Design one blade of a two-bladed drone rotor, 120 mm across, that turns clockwise seen from above.

The blade swings freely on a 3.2 mm screw shoulder, 4.5 mm from the rotor's axis, so that it folds back for the pocket. Take that pivot as datum, x toward the tip, z 0 midway between two hub plates that stand 2.4 mm apart. Between the plates is a post of 3.1 mm diameter on the rotor's axis. The plates reach 3 mm beyond the pivot. The motor's top is 3.2 mm below z 0.

Each blade gives about 0.3 N in hover at 10,000 rpm and 0.65 N at 14,000 rpm, where it may pull on its pivot with 62 N. It flies outdoors at 0 to 40 °C. Users replace blades themselves and mustn't confuse the two turning directions. Four per drone: 120,000 a year.

A blade's own mass makes its pull, so thickness is kept down: about 1 mm over most of the length, and 0.7 mm at the tip. Nylon with 30% glass keeps so thin a plate stiff, and moulding forms the twist at no extra cost.

The section is a cambered plate with a round nose and a 0.3 mm trailing edge. The chord is widest, 16 mm, halfway out. The pitch falls from 20 degrees near the root to 4 at the tip, because the outer parts move faster.

The root is 2.1 mm thick, which leaves 0.3 mm between the plates, and has a radius of 2.7 mm to clear the post. Its 3.35 mm bore turns freely on the shoulder. Beside the bore, 2.05 x 2.1 = 4.3 mm² carry 62 N: 14 MPa before the stress rise at the hole. A raised pip on the back tells this hand from the other by eye or finger.

CAD program (FreeCAD, mm):

```python
"""Blade CW. The other hand, with a pip on its back."""

import math
import FreeCAD as App
import Part
from FreeCAD import Vector

PROP_R = 60
PIP_D = 1.6
PIP_H = 0.3
PIVOT_X = 4.5
HUB_T = 2
HUB_GAP = 2.4
ROOT_R, ROOT_T, SHOULDER_D = 2.7, 2.1, 3.2
ROOT_Z = HUB_T + HUB_GAP / 2
BLADE = [(8, 2.6, -2.6, 3.2, 0, 2, 1.2, 0), (12, 3.5, -4, 3.3, 15, 1.7, 0.55, 0.1), (16, 5.2, -6.4, 3.5, 20, 1.3, 0.35, 0.5), (21, 6.4, -8.4, 3.6, 18.5, 1.1, 0.3, 0.9), (30, 6.8, -9.2, 3.7, 13.2, 1, 0.3, 1),
         (40, 6.2, -8.6, 3.8, 9.3, 0.95, 0.3, 0.9), (50, 4.8, -7.2, 3.9, 6.8, 0.9, 0.3, 0.65), (56.5, 2.6, -5.6, 4, 5.2, 0.9, 0.3, 0.35), (PROP_R, -0.6, -3.8, 4.1, 4, 0.7, 0.3, 0.05)]
BLADE_NOSE, BLADE_TAPER = 0.7, 1.1  # a cambered plate of the least wall that fills: the lengths over which its nose rounds off and its tail thins


def lean(height, angle):
    return abs(height) * math.tan(math.radians(angle))


def flowing(rows, count):
    """Rows at even steps, on curves that pass through the given ones and never overshoot."""
    rates = [[(v - u) / (b[0] - a[0]) for u, v in zip(a, b)] for a, b in zip(rows, rows[1:])]
    slopes = [rates[0], *([2 * p * q / (p + q) if p * q > 0 else 0 for p, q in zip(a, b)] for a, b in zip(rates, rates[1:])), rates[-1]]
    out = []
    for i in range(count):
        s = rows[0][0] + (rows[-1][0] - rows[0][0]) * i / (count - 1)
        k = min(sum(r[0] <= s for r in rows) - 1, len(rows) - 2)
        h = rows[k + 1][0] - rows[k][0]
        t = (s - rows[k][0]) / h
        out.append([(1 + 2 * t) * (1 - t) ** 2 * a + t * (1 - t) ** 2 * h * p + t * t * (3 - 2 * t) * b + t * t * (t - 1) * h * q for a, b, p, q in zip(rows[k], rows[k + 1], slopes[k], slopes[k + 1])])
    return out


def blade_point(row, turn):
    """A point of the aerofoil: the nose at turn 0, the trailing edge at 180 on the back and -180 on the underside."""
    r, lead, trail, z, pitch, thick, land, camber = row
    half, s = (lead - trail) / 2, math.cos(math.radians(turn))
    depth = math.copysign(math.sqrt(math.tanh(half * (1 - s) / BLADE_NOSE)), turn) * (land + (thick - land) * math.tanh(half * (1 + s) / BLADE_TAPER))
    return Vector(r - PIVOT_X, (lead + trail) / 2 + half * s, z - ROOT_Z + half * math.tan(math.radians(pitch)) * s + camber * (1 - s * s) + depth / 2)


def blade_rows():
    return flowing(BLADE, 22)


def blade_section(row):
    turns = [-180, *range(-153, 154, 17), 180]
    points = [blade_point(row, turn) for turn in turns]
    curve = Part.BSplineCurve()
    curve.interpolate(Points=points, Parameters=[math.sin(math.radians(turn / 2)) for turn in turns])
    return Part.Wire([curve.toShape(), Part.LineSegment(points[-1], points[0]).toShape()])


def make_blade_ccw():
    """Origin on its pivot; it points along +x and moves toward +y."""
    blade = Part.makeLoft([blade_section(row) for row in blade_rows()], True, False, False, 8)
    root = Part.makeBox(BLADE[0][0] - PIVOT_X + ROOT_R, 2 * ROOT_R, ROOT_T, Vector(-ROOT_R, -ROOT_R, -ROOT_T / 2))
    corners = [e for e in root.Edges if e.CenterOfMass.x < -ROOT_R + 0.01 and abs(e.CenterOfMass.z) < 0.01]
    root = root.makeFillet(ROOT_R - 0.1, corners)
    hole = Part.makeCylinder((SHOULDER_D + 0.15) / 2, 2 * ROOT_T, Vector(0, 0, -ROOT_T))
    return blade.fuse(root).removeSplitter().cut(hole)


x, y, z = blade_point(BLADE[2], 80)
pip_height = 0.6 + PIP_H + 0.1
pip = Part.makeCone(PIP_D / 2 + lean(pip_height, 10), PIP_D / 2, pip_height, Vector(x, -y, z - 0.6))
blade = make_blade_ccw().mirror(Vector(0, 0, 0), Vector(0, 1, 0))

result = blade.fuse(pip).removeSplitter()
Part.show(result)
```
